This upright shaft swings one door leaf of an indoor delivery robot through 100°. Heights run from the inner face of the gear-side bearing, positive towards the other bearing.

- Bearings: 8 mm bore, 5 mm wide, inner faces at 0 and 194.3 mm; some end play is wanted.
- Gear: from −8 to −18 mm, on a tolerance ring 8 × 7 mm that sits in a groove 7 mm in diameter. It slips at 2.5 N m at most.
- Door carrier: its flat root lies 5 mm from the axis, from 29 to 189 mm. Three M3 screws cross the axis at 49.4, 109.4 and 169.4 mm.
- Two switch cams with 6.06 mm bores: from 202 to 213.2 mm, each clamped by its own screw.
- The same shaft must serve left, right, upper and lower doors, 12,000 a year.

Hexagon bar, 10 mm across flats, brings the carrier's seat with it: every flat lies 5 mm from the axis, so none has to be milled. Three 3.4 mm cross holes take the screws, and since they go right through, the shaft suits either hand.

Both ends are turned. Shoulders 194.0 mm apart leave 0.3 mm of end play, and journals of 7.97 mm slip into the bearings. The gear end runs on for 19 mm, with a groove 7.2 mm wide for the ring. The other end steps down to a 6 mm stub 14 mm long, room for both cams.

Torque is limited by the slipping ring. At the 7 mm groove, 2.5 N m gives 16 × 2,500 / (π × 7³) = 37 MPa, far below what 303 stands. I choose that steel because it turns and drills freely and needs no plating, which would upset the journals.

The model, in build123d:

```python
"""Door shaft. The inner face of the gear-side bearing, the brief's zero, lies at z = 36.6 here; z runs the same way."""

from math import radians, tan
from build123d import *

GEAR_W = 10
GROOVE_D = 7
GROOVE_W = 7.2
BRACKET_AT = (29.5, 238)
BRACKET_T = 6
BEARING_FLANGE = 1.1
JOURNAL_D = 7.97
SHAFT_HEX = 10
JOURNAL_L = 8
STUB_D = 6
STUB_L = 14
END_PLAY = 0.3
CARRIER_AT = 146
LEAF_PITCH = 60
Y = Vector(0, 1, 0)
CUT = Mode.SUBTRACT
SHOULDERS = (BRACKET_AT[0] + BRACKET_T + BEARING_FLANGE, BRACKET_AT[1] - BRACKET_T - BEARING_FLANGE - END_PLAY)
GEAR_AT = SHOULDERS[0] - JOURNAL_L - GEAR_W


def outline(points):
    """A polygon through (u, v), or (u, v, r) for a rounded corner."""
    with BuildSketch() as sketch:
        with BuildLine():
            Polyline([p[:2] for p in points], close=True)
        make_face()
        for u, v, r in (p for p in points if len(p) == 3):
            fillet(sketch.vertices().sort_by_distance((u, v, 0))[0], r)
    return sketch.sketch


def rod(at, way, length, d, draft=0.0):
    """A round bar from a point along a direction; with draft it widens on its way."""
    plane = Plane(Vector(at), z_dir=Vector(way))
    return Solid.make_cone(d / 2, d / 2 + length * tan(radians(draft)), length, plane) if draft else Solid.make_cylinder(d / 2, length, plane)


def turned(points):
    """A body of revolution about z through (radius, z)."""
    with BuildPart() as part:
        with BuildSketch(Plane.XZ):
            add(outline(points))
        revolve()
    return part.part


def sleeve(bore, d, length):
    return turned([(bore / 2, 0), (d / 2, 0), (d / 2, length), (bore / 2, length)])


low, high = SHOULDERS
r, cam_tip, gear_tip = JOURNAL_D / 2, JOURNAL_L + STUB_L, JOURNAL_L + GEAR_W + 1
shoulder = [(0, -1), (4.9, -1), (4.9, 0), (r, 0)]
cam_end = [(r, JOURNAL_L - 0.4), (r - 0.4, JOURNAL_L), (STUB_D / 2, JOURNAL_L), (STUB_D / 2, cam_tip - 0.5), (STUB_D / 2 - 0.5, cam_tip), (0, cam_tip)]
gear_end = [(r, gear_tip - 0.5), (r - 0.5, gear_tip), (0, gear_tip)]
with BuildPart() as part:
    with BuildSketch(Plane.XY.offset(low + 1)):
        RegularPolygon(SHAFT_HEX / 2, 6, major_radius=False)
    extrude(amount=high - low - 2)
    add([Pos(0, 0, high) * turned(shoulder + cam_end), Location((0, 0, low), (180, 0, 0)) * turned(shoulder + gear_end)])
    add(Pos(0, 0, GEAR_AT + (GEAR_W - GROOVE_W) / 2) * sleeve(GROOVE_D, 12, GROOVE_W), mode=CUT)
    add([rod((0, -6, CARRIER_AT + k * LEAF_PITCH), Y, 12, 3.4) for k in (-1, 0, 1)], mode=CUT)

result = part.part
```
